- Links the two caster arms of a driverless truck, so that they rise and fall together.
- Datum: the arms' common pivot axis and the truck's centreline.
- Arms: flat plates 110 mm wide and 15 mm thick, centred 268 mm either side of the centreline, running back from the pivot. Their tops are 7.5 mm above the axis.
- Each arm is pressed down by a spring 315 mm behind the pivot, with up to 680 N. When one caster meets a bump, this piece must lift the far arm against its spring.
- The casters stand 210 mm behind the pivot and travel only about 5 mm up, so twist must stay well under 1 mm there.
- Room: a steered drive unit sweeps a 200 mm radius round a point 335 mm behind the pivot.
- 150 a year.

The far spring asks for 680 N x 0.315 m = 215 Nm of torque, and the limit is twist, not stress. That calls for a closed section. A 50 x 50 x 5 mm box tube has a torsion constant of about 455,000 mm⁴; over the 426 mm between the arms it twists 0.15°, or 0.5 mm at the caster. An open channel of the same size and wall would be some 80 times softer and would leave each caster on its own. The shear stress is only 11 MPa.

So it is a plain length of S355 tube, sawn square at 620 mm and welded on top of both arms. It lies over 97 mm of each arm's 110 mm width, which gives long welds to carry the torque, and ends short of the outer edge. It has no holes and no end plates. Set close behind the pivot, it hardly moves and stays clear of the drive unit.

The part in build123d (millimetres):

```python
"""Rocker tube. Makes the two arms rise together, so that the springs give way to the floor but not to a sideways lean.

z runs across the truck, from its centreline. The tube's own axis is x = y = 0; it lies 60 mm behind the arms' pivot axis and 32.5 mm above it.
"""

from build123d import *

ROCKER_TUBE = (50, 50, 5)
ROCKER_TUBE_HALF = 310


def outline(*corners):
    """A face through corners (x, y), rounded where a third number gives a radius."""
    with BuildSketch(mode=Mode.PRIVATE) as face:
        area = sum(a[0] * b[1] - a[1] * b[0] for a, b in zip(corners, corners[1:] + corners[:1]))
        Polygon(*[c[:2] for c in corners[::1 if area > 0 else -1]], align=None)
        for x, y, radius in (c for c in corners if len(c) > 2):
            fillet(face.vertices().sort_by_distance((x, y, 0))[0], radius)
    return face.sketch


def pad(x0, x1, y0, y1, radius=0):
    return outline(*[(x, y, radius) if radius else (x, y) for x, y in ((x0, y0), (x1, y0), (x1, y1), (x0, y1))])


def block(x0, x1, y0, y1, z0, z1, radius=0, mode=Mode.ADD, on=Location()):
    extrude(on * Pos(0, 0, z0) * pad(x0, x1, y0, y1, radius), z1 - z0, mode=mode)


def box_tube(w, h, wall, radius, z0, z1):
    block(-w / 2, w / 2, -h / 2, h / 2, z0, z1, radius)
    block(wall - w / 2, w / 2 - wall, wall - h / 2, h / 2 - wall, z0, z1, radius - wall, Mode.SUBTRACT)


with BuildPart() as part:
    box_tube(*ROCKER_TUBE, 1.5 * ROCKER_TUBE[2], -ROCKER_TUBE_HALF, ROCKER_TUBE_HALF)

result = part.part
```
